In a picking robot, this part joins a servo motor to a planetary gearbox. The motor shaft is gripped by a rigid clamp hub, so the two must run true to each other. Datum: the gearbox's rear face, z = 0, with z toward the motor.

- Gearbox: body Ø96, centring spigot Ø60 projecting 24 mm, four tapped M5 holes at x = ±39.7, y = ±16.5.
- Clamp hub: Ø36, from z = 26 (floor of its bore) to z = 51. Its M5 screw lies at x = 12, z = 43, head toward -y, and is tightened once the motor is on.
- Motor: 72 mm square, pilot Ø60 x 2.5, four M5 clearance holes on Ø75 at 45°, shaft Ø14 x 30.
- Load: a 4 kg motor overhanging by its 205 mm length, and 4.6 N m of torque. Some of the motor's heat leaves this way.
- Closed, dry space, up to about 70 °C.
- 450 a year.

Both pilots are Ø60, so one bore right through takes them both, and motor and gearbox are in line from a single cut. That makes it a turned part, from hollow 6061 bar, which also carries heat.

The length is 57 mm: the 30 mm shaft then ends at z = 27, 1 mm clear of the hub's floor.

The gearbox end is a Ø96 flange, 10 mm thick, that runs at 45° into a Ø68 neck with a 4 mm wall. The motor end is milled to a 70 mm square with four M5 threads in its corners. The square is no wider because the gearbox screws pass beside it: an 8.5 mm head at x = 39.7 clears the 35 mm flat by about 0.5 mm. Four 10 mm pockets in the bell let those heads down to the flange. They sit 0.5 mm further out than the holes so that the cutter also passes the square.

An M10 x 1 side hole at x = 12, z = 43 reaches the clamp screw and is plugged afterwards.

The model, in CadQuery:

```python
"""Motor adapter."""

import math
import cadquery as cq

LEAD_IN = 0.5
PITCH = {3: 0.5, 4: 0.7, 5: 0.8, 6: 1, 10: 1.5, 12: 1.75}
CLEAR = {4: 4.5, 5: 5.5, 6: 6.6, 10: 11}
CORE = {3: 2.5, 4: 3.3, 5: 4.2, 6: 5, 10: 8.5, 12: 10.2}
GEAR_BACK = 61
GEAR_BODY_D = 96
CLAMP_SCREW = (12, 104)
ADAPTER_LENGTH, ADAPTER_FLANGE_T, ADAPTER_NECK_D, ADAPTER_BLOCK = 57, 10, 68, 28
ADAPTER_SQUARE, ADAPTER_CORNER_D, ADAPTER_PCD = 70, 92, 86
ADAPTER_SCREWS = [22.5 + 45 * k for k in (0, 3, 4, 7)]
ADAPTER_POCKET_W, ADAPTER_POCKET_OUT = 10, 0.5  # the screws' pockets in the 45 degree bell end a little outside their holes, so that the cutter passes the square
MOTOR_PILOT_D = 60
MOTOR_PCD = 75


def polar(r, angle):
    return r * math.cos(math.radians(angle)), r * math.sin(math.radians(angle))


def tan(angle):
    return math.tan(math.radians(angle))


def half_section(*points):
    """Radius and height, to be revolved about Z."""
    return cq.Workplane("XZ").polyline(points).close()


def drill_depth(d, depth):
    """The full diameter of a tapping drill goes two pitches past the thread."""
    return depth + 2 * PITCH[d]


def tapped(d, depth):
    """The room of a blind tapped hole, from z = 0 down."""
    core, deep = CORE[d] / 2, drill_depth(d, depth)
    return half_section(
        (0, 0), (d / 2, 0), (d / 2, -depth), (core, -depth), (core, -deep), (0, -deep - core / tan(70))
    ).revolve(360, (0, 0, 0), (0, 1, 0))


ACCESS_AT = (CLAMP_SCREW[0], -ADAPTER_SQUARE / 2, CLAMP_SCREW[1] - GEAR_BACK)
ADAPTER_BELL = ADAPTER_FLANGE_T + (GEAR_BODY_D - ADAPTER_NECK_D) / 2
ADAPTER_POCKETS = [(x + math.copysign(ADAPTER_POCKET_OUT, x), y) for x, y in (polar(ADAPTER_PCD / 2, a) for a in ADAPTER_SCREWS)]

bore, flange, neck, corner = MOTOR_PILOT_D / 2, GEAR_BODY_D / 2, ADAPTER_NECK_D / 2, ADAPTER_CORNER_D / 2
block = ADAPTER_LENGTH - ADAPTER_BLOCK
adapter = half_section(
    (bore + LEAD_IN, 0), (flange, 0), (flange, ADAPTER_FLANGE_T), (neck, ADAPTER_BELL), (neck, block), (corner, block), (corner, ADAPTER_LENGTH),
    (bore + LEAD_IN, ADAPTER_LENGTH), (bore, ADAPTER_LENGTH - LEAD_IN), (bore, LEAD_IN)
).revolve(360, (0, 0, 0), (0, 1, 0))

adapter = adapter.cut(
    cq.Workplane("XY", origin=(0, 0, block))
    .circle(GEAR_BODY_D)
    .rect(ADAPTER_SQUARE, ADAPTER_SQUARE)
    .extrude(ADAPTER_BLOCK)
)

for x, y in ADAPTER_POCKETS:
    adapter = adapter.cut(
        cq.Workplane("XY", origin=(0, 0, ADAPTER_FLANGE_T))
        .center(2 * x, y)
        .slot2D(2 * abs(x) + ADAPTER_POCKET_W, ADAPTER_POCKET_W)
        .extrude(ADAPTER_BELL - ADAPTER_FLANGE_T)
    )

adapter = adapter.cut(
    cq.Workplane("XY")
    .pushPoints([polar(ADAPTER_PCD / 2, a) for a in ADAPTER_SCREWS])
    .circle(CLEAR[5] / 2)
    .extrude(ADAPTER_FLANGE_T)
)

for k in range(4):
    x, y = polar(MOTOR_PCD / 2, 45 + 90 * k)
    adapter = adapter.cut(tapped(5, 11).translate((x, y, ADAPTER_LENGTH)))

adapter = adapter.cut(cq.Workplane("XZ", origin=ACCESS_AT).circle(5).extrude(-15))

result = adapter
```
